Two doors close the flat end of a battery shunter and give access to its switchgear. This part is the outer sheet of one door. Positions are from the middle of the doorway, at the wall's lower edge.

- Doorway: 512 mm to each side, up to 662 mm; the two doors meet in the middle.
- The wall is 2.5 mm sheet, and the doors must lie flush with it.
- Hinges: line at 510.5 mm out, at heights of 140 and 544 mm.
- A tube frame behind the sheet stiffens it and is designed separately.
- A cross tube over the doorway has its underside at 622 mm. The lock's cam turns up behind it.
- The bought pull, which contains the lock, needs a cut-out of 114 x 30 mm. Its flange is 120 x 34.
- Opens by 110°, by hand.
- Rain at times.
- 24 a year.

The frame behind takes the bending, so this can be a flat sheet without folded edges. I make it of 2.5 mm DC01, as thick as the wall, so that its faces line up with the wall's.

It measures 507.5 x 659 mm. That leaves 3 mm at the hinge side, at the top and between the two doors, enough for paint and for some error in hanging them. The gaps are open, so this is a cover against rain and not a seal.

The cut-out for the pull lies 70 mm from the middle and 596 mm up. There the pull's flange ends 9 mm under the cross tube, close enough for the cam to reach up behind it. The corners of the cut-out have a radius of 2 mm.

The sheet is alike on both faces, so one cut piece serves left and right. It is laser-cut, and painted after frame and hinges are welded on.

The part in CadQuery (millimetres):

```python
"""Door.

x runs from the middle of the doorway toward the hinges, and y up from the paving; the wall's lower edge lies at y = 1038.
"""

import cadquery as cq

SKIN = 2.5  # sheet of the whole body
WALL_Z = 1038
WALL_TOP = 1700
DOOR_HALF, DOOR_GAP = 512, 3  # half the opening
PULL_CUT = (114, 30)
DOOR_PULL = (70, 1634)

inner, outer, top = DOOR_GAP / 2, DOOR_HALF - DOOR_GAP, WALL_TOP - DOOR_GAP

pull_window = (
    cq.Workplane("XY")
    .center(*DOOR_PULL)
    .rect(*PULL_CUT)
    .extrude(SKIN)
    .edges("|Z")
    .fillet(2)
)

result = (
    cq.Workplane("XY")
    .polyline([(inner, WALL_Z), (outer, WALL_Z), (outer, top), (inner, top)])
    .close()
    .extrude(SKIN)
    .cut(pull_window)
)
```
